- Carries the turning half of a small camera-gimbal motor, and lets a cable pass through the axis.
- Datum: back of the motor, z along the axis.
- Bearings: two, 5 mm bore, from z = 3 to 8 and from 9.5 to 14.5. Their inner rings are bonded to the shaft.
- Rotor hub: 6.00 mm bore from z = 15 to 19, pressed on.
- Encoder: ring magnet, 5.04 mm bore, 2 mm thick, from z = 0.4, magnetised across its diameter and read from behind by the motor's board, which lies from z = −1 to 0.
- Cable: 2 mm loom, drawn through after assembly. In some motors it enters through a 2.9 mm spigot that is bonded in at the z = 0 end.
- Loads: 0.1 N m torque; up to 0.4 kg hanging 51 mm beyond the outer bearing's middle, at 2.5 g.
- Open to damp air, −20 to +45 °C.
- 48,000 a year.

The cable sets the bore and the bearings set the outside, which leaves a wall of 1 mm. At 2.5 g the hanging camera bends the shaft with 0.4 × 2.5 × 9.81 × 51 = 500 N mm. On a 4.98 × 3 mm tube that is about 48 MPa, low for any stainless steel.

I choose 303 because it machines freely, resists damp and is only weakly magnetic, so it hardly disturbs the encoder's field. It is turned and drilled from bar, and the head is faced in a second set-up.

The journal is 4.98 mm, 0.02 mm under the bearings, which leaves room for the bond. At z = 14.5 it steps up to a 6.03 mm head. The step rests on the outer bearing's inner ring, and the head is 0.03 mm over the hub's bore, for a press fit.

Both mouths of the bore are countersunk, 0.3 mm and 0.6 mm, so that the loom is not cut as it is drawn through.

The part in CadQuery (millimetres):

```python
"""Gimbal shaft. Hollow, for the loom, and countersunk at both mouths."""

import cadquery as cq

BEARING_BORE = 5
BEARING_W = 5
SHAFT_HEAD, PRESS = 6, 0.03
BOND = 0.02
GM_H = 19
GM_BEARINGS, GM_BORE, GM_BORE_MOUTHS = (3, 9.5), 3, (0.3, 0.6)

GM_TUBE = GM_BEARINGS[1] + BEARING_W
GM_SHAFT_OUT = [(BEARING_BORE / 2 - 0.3, 0.4), ((BEARING_BORE - BOND) / 2, 0.7), ((BEARING_BORE - BOND) / 2, GM_TUBE),
                ((SHAFT_HEAD + PRESS) / 2, GM_TUBE), ((SHAFT_HEAD + PRESS) / 2, GM_H - 0.6), (SHAFT_HEAD / 2 - 0.25, GM_H)]

r, foot, (lower, upper) = GM_BORE / 2, GM_SHAFT_OUT[0][1], GM_BORE_MOUTHS
shaft = (
    cq.Workplane("XZ")
    .polyline([(r, foot + lower), (r + lower, foot), *GM_SHAFT_OUT, (r + upper, GM_H), (r, GM_H - upper)])
    .close()
    .revolve(360, (0, 0, 0), (0, 1, 0))
)

result = shaft
```
